A vacuum lifter hangs from a steel plate, and the air cylinder that tilts its load hangs from the same plate on a cross pin. Design the support at each end of that pin; both are alike. Sizes are from the pin's axis.
- Pin: 20 mm, in an H7 hole.
- Between the supports: the cylinder's eye, 32 wide and 42 across. Its body starts 33 below the axis and swings a few degrees.
- Hanger plate: steel, 8 thick and upright. Its near face is 28 from the axis and its lower edge 20 above. It is flat for 22 above that edge, then bends away.
- The pin's clips leave 49.4 for the eye and both supports.
- Load on the pair: 2,510 N upward or 2,270 N downward.
- Wet workshop; 600 a year.

The force acts 28 mm in front of the plate, so each support is a short bracket in bending. I cut it from 8 mm S355 by laser and weld it on. Two of 8 mm with a 32.6 mm gap make 48.6, which fits between the clips with 0.8 to spare.

The root uses all 22 mm of flat plate. Half the push gives 1,257 N x 28 mm over 8 x 22²/6 mm3, about 55 MPa. A heel laps 4 mm under the plate's lower edge, so an upward push bears on steel as well as on the weld.

The top edge runs level to above the pin. From there and from the heel, tangents lead to a 17 mm radius round the pin. That leaves 7 mm of metal about the hole and stays well above the cylinder's body. The hole is cut under size; both are reamed in line after welding, since heat would pull them out of true.

CAD program (CadQuery, mm):

```python
"""Lug. Origin: the pin; x runs toward the plate, y upward. Constants in _Y and _Z are places in the whole lifter, where z is upward."""

from math import acos, atan2, cos, hypot, sin
import cadquery as cq

EYE_T = 8
EYE_FOOT_Z = 811
PIN_D = 20
TOP_PIN_Y, TOP_PIN_Z = -32, 791
LUG_T = 8
LUG_R = 17
LUG_TOP_Z = 833
LUG_CREST = -4
LUG_CREST_R = 10


def tangent(point, centre, r, side):
    """Where a line from point touches the circle."""
    dx, dy = point[0] - centre[0], point[1] - centre[1]
    angle = atan2(dy, dx) + side * acos(r / hypot(dx, dy))
    return centre[0] + r * cos(angle), centre[1] + r * sin(angle)


face, foot, top = -EYE_T / 2 - TOP_PIN_Y, EYE_FOOT_Z - TOP_PIN_Z, LUG_TOP_Z - TOP_PIN_Z
crest, heel = (LUG_CREST, top), (face + EYE_T / 2, foot)
lug = (
    cq.Workplane("XY")
    .moveTo(*heel)
    .lineTo(face, foot)
    .lineTo(face, top)
    .lineTo(*crest)
    .lineTo(*tangent(crest, (0, 0), LUG_R, 1))
    .tangentArcPoint(tangent(heel, (0, 0), LUG_R, -1), relative=False)
    .close()
    .moveTo(0, 0)
    .circle(PIN_D / 2)
    .extrude(LUG_T / 2, both=True)
    .edges("|Z")
    .edges(cq.selectors.NearestToPointSelector((*crest, 0)))
    .fillet(LUG_CREST_R)
)

result = lug
```
